Eight of these a year. The piece carries one drone motor and its speed controller on a round arm, and both must come off from the propeller's side with the clamps left in place.

Datum: motor axis, x outboard along the arm.
- Three clamps give flat faces 27 mm above the arm's axis, at x = 62, −62 and −207 mm. Each has two M4 threads at y = ±20 mm. The arm is 45 mm across.
- The motor's base is 90 mm across, with four M4 threads on a 50 mm circle at 45° to x. Four 20 mm air holes sit 31 mm from the axis, on x and y. The shaft ends just inside the base.
- The controller is 96 × 50 mm, with four M4 clearance holes on 108 × 40 mm. It goes inboard of the motor.

Thrust is up to 138 N, torque 6.5 N m. The propeller's air cools the motor. Outdoors, in drizzle.

Everything bolts to one plane, so this is a flat plate: 6061-T6, 4 mm thick, laser-cut and anodised black. It is 287 mm long and 54 mm wide, widening to a 92 mm disc under the motor.

Four 17 mm holes line up with the motor's air holes, and a 22 mm hole clears the shaft's end. They leave 36 mm of metal across the middle. Between the clamps at ±62 mm, thrust gives 138 × 124 / 4 = 4.3 N m there, or 45 MPa on that section.

The controller sits with its inboard holes over the last clamp, so two of its screws also hold the plate. The other two go into M4 threads tapped in the plate. All of these are driven from the open side. The motor's own screws come from underneath, so plate and motor lift off together. An 80 × 30 mm window under the controller saves mass.

The part in build123d (millimetres):

```python
"""Motor plate."""

from functools import cache
from math import cos, radians, sin
from build123d import *

CLAMP_STATIONS = (62, -62, -207)
MOTOR_PLATE_T, MOTOR_PLATE_R, MOTOR_PLATE_W, MOTOR_PLATE_END = 4, 46, 54, 9
PLATE_SCREW_Y = 20
MOTOR_PCD = 50
ESC_HOLES = (108, 2 * PLATE_SCREW_Y)
ESC_X = CLAMP_STATIONS[-1] + ESC_HOLES[0] / 2
CLEAR = {2.5: 2.9, 3: 3.4, 4: 4.5, 5: 5.5, 6: 6.6, 8: 9}
SIDES = (-1, 1)


def grid(length, width):
    return [(a * length / 2, b * width / 2) for a in SIDES for b in SIDES]


def mirrored(points):
    return [(x, side * y) for side in SIDES for x, y in points]


def circle_of(diameter, count=4, start=45):
    return [(diameter / 2 * cos(radians(start + 360 / count * k)), diameter / 2 * sin(radians(start + 360 / count * k)))
        for k in range(count)]


PLATE_SCREWS = mirrored([(x, PLATE_SCREW_Y) for x in CLAMP_STATIONS[:2]])
MOTOR_SCREWS = circle_of(MOTOR_PCD)
ESC_SCREWS = [(ESC_X + x, y) for x, y in grid(*ESC_HOLES)]  # two go into the last clamp, and two into the plate


@cache
def make_motor_plate():
    outer, inner = CLAMP_STATIONS[0], CLAMP_STATIONS[-1]
    with BuildPart() as plate:
        with BuildSketch():
            with Locations(((outer + inner) / 2, 0)):
                RectangleRounded(outer - inner + 2 * MOTOR_PLATE_END, MOTOR_PLATE_W, 6)
            Circle(MOTOR_PLATE_R)
            Circle(11, mode=Mode.SUBTRACT)  # clears the shaft's end
            with PolarLocations(31, 4):
                Circle(8.5, mode=Mode.SUBTRACT)  # air through the windings
            with Locations((ESC_X, 0)):
                RectangleRounded(80, 30, 8, mode=Mode.SUBTRACT)
            with Locations(*MOTOR_SCREWS, *PLATE_SCREWS, *ESC_SCREWS[:2]):
                Circle(CLEAR[4] / 2, mode=Mode.SUBTRACT)
            with Locations(*ESC_SCREWS[2:]):
                Circle(2, mode=Mode.SUBTRACT)  # M4
        extrude(amount=MOTOR_PLATE_T)
    return plate.part


result = make_motor_plate()
```
